The body of an unmanned aircraft is closed by a left and a right plastic shell, which meet edge to edge along the top. This part joins them behind the fuel hatch.

- Datum: the hatch opening's rear edge, on the seam. x runs aft.
- The shells are 1.2 mm thick. Their outside falls from 0 at x = 0 to -2 mm at 20, -29 at 250, -43 at 420, -51 at 530 and -58 at 647. To either side of the seam it falls away too, by 0.25 mm in the first 4.5.
- The firewall's front face is at x = 647.
- A plywood frame crosses from x = 355 to 361. It can be notched up to 18 mm below the shells' outside.
- An antenna cable passes through an 8 mm hole at x = 95, centred 9 mm right of the seam. Keep it free.
- Both shell edges must be held level with each other.
- Damp air and petrol vapour.
- 12 a year.

The part has to back a curved seam 647 mm long without blocking a cable hole whose edge lies 5 mm from it. I cut it from plywood on edge, so the laser follows the curve and nothing needs bending or a mould.

It is 9 mm wide, which gives each shell a 4.5 mm glue land and stays 0.5 mm clear of the cable hole. It is 14 mm deep throughout. Standing on edge, it resists sagging along the ridge far better than a flat strip would. With the 1.2 mm shell and 0.4 mm of glue at the seam it reaches 15.6 mm below the outside, within the frame's notch, so it runs through in one piece.

The upper edge is flat across, and follows the shells' inner face at the strip's two sides, less 0.15 mm of glue. The shells rise to a shallow ridge between them, so the glue is 0.4 mm thick at the seam and must be a filled resin. The rear end stops 0.15 mm short of the firewall. The wood is sealed against damp, with the glue faces masked.

The model, in OpenSCAD:

```openscad
// Rear spine. x runs aft from the aircraft's nose and z up from the floor: the brief's datum lies at x = 1550, z = 927.7.

$fn = 96;

BOND = 0.15;
GAUGE_THICK = 3.04;
// x, half width, keel line, top line, fullness
POD = [[0, 0, 690, 690, 2.3], [20, 44, 636, 766, 2.3], [65, 78, 612, 833, 2.5], [140, 110, 600, 884, 2.7], [200, 128, 586, 910, 2.9],
       [245, 139, 556, 926, 3.1], [290, 149, 520, 939, 3.3], [350, 159, 499, 951, 3.5], [490, 173, 484, 966, 3.9], [690, 180, 474, 966, 4],
       [900, 180, 468, 961, 4], [1200, 180, 466, 951, 4], [1570, 178, 466, 926, 4], [1800, 174, 466, 899, 4], [1970, 169, 467, 885, 4],
       [2080, 165, 470, 877, 4], [2200, 158, 535, 869, 4], [2230, 156, 558, 867, 4]];
POD_WIDEST = 690;  // height of the body's widest line
POD_DRAFT = tan(3);  // at the partings
POD_WALL = 1.2;
POD_END = 2200;
FUEL_OPENING = [1410, 1550, -106, 106, 12];
SEAM_STRIP = [9, 14];  // behind the shells' seams: width, depth
STATION = 10;  // longest step between points along the strip

us = [for (row = POD) sqrt(row[0])];
last = len(POD) - 1;

function rate(c, i) = (POD[i + 1][c] - POD[i][c]) / (us[i + 1] - us[i]);

function slope(c, i) =
    i == 0 ? rate(c, 0) :
    i == last ? rate(c, last - 1) :
    let (p = rate(c, i - 1), q = rate(c, i))
    p * q > 0 ? 2 * p * q / (p + q) : 0;

// Half width, keel line, top line and fullness at x, on curves through the rows that never overshoot.
function pod_row(x) =
    let (u = sqrt(x),
         k = min(len([for (v = us) if (v <= u) 1]), last),
         step = us[k] - us[k - 1],
         t = (u - us[k - 1]) / step)
    [for (c = [1:4])
        pow(1 - t, 2) * ((1 + 2 * t) * POD[k - 1][c] + t * step * slope(c, k - 1))
        + t * t * ((3 - 2 * t) * POD[k][c] + (t - 1) * step * slope(c, k))];

// The skin at x; turn is 0 on the right side and 90 on top.
function pod_point(x, turn) =
    let (row = pod_row(x),
         half = row[0], low = row[1], high = row[2], full = row[3],
         reach = pow(pow(abs(cos(turn)), full) + pow(abs(sin(turn)), full), -1 / full),
         across = cos(turn) * reach,
         rise = sin(turn) * reach,
         height = rise > 0 ? high - POD_WIDEST : POD_WIDEST - low)
    [x,
     across * (half - POD_DRAFT * height * abs(rise)),
     POD_WIDEST + rise * (height - POD_DRAFT * half * abs(across))];

function pod_normal(x, turn) =
    let (n = cross(pod_point(x, turn + 0.01) - pod_point(x, turn - 0.01),
                   pod_point(x + 0.05, turn) - pod_point(x - 0.05, turn)))
    n / norm(n);

// The turn at which the top of the skin has this y.
function turn_at(x, y, low = 0, high = 180, tries = 30) =
    let (turn = (low + high) / 2)
    tries == 0 ? turn :
    pod_point(x, turn).y > y ? turn_at(x, y, turn, high, tries - 1)
                             : turn_at(x, y, low, turn, tries - 1);

// The place this deep under the top of the skin at y.
function under_pod(x, y, deep) =
    let (turn = turn_at(x, y))
    pod_point(x, turn) - deep * pod_normal(x, turn);

// Lies behind the shells' seam, on top, and takes the edges of both.
module seam_strip(start, end, glue = BOND) {
    width = SEAM_STRIP[0];
    depth = SEAM_STRIP[1];
    count = ceil((end - start) / STATION);
    xs = [for (k = [0:count]) start + (end - start) * k / count];
    points = [for (x = xs) under_pod(x, width / 2, POD_WALL + glue)];
    edge = [for (k = [0:count])
        let (point = points[k],
             before = points[max(k - 1, 0)],
             after = points[min(k + 1, count)])
        [xs[k], point.z + (xs[k] - point.x) * (after.z - before.z) / (after.x - before.x)]];

    rotate([90, 0, 0])
        linear_extrude(height = width, center = true)
            polygon(concat(edge, [for (k = [count:-1:0]) edge[k] - [0, depth]]));
}

SEAM_END = POD_END - GAUGE_THICK - BOND;

module rear_spine() {
    seam_strip(FUEL_OPENING[1], SEAM_END);
}

rear_spine();
```
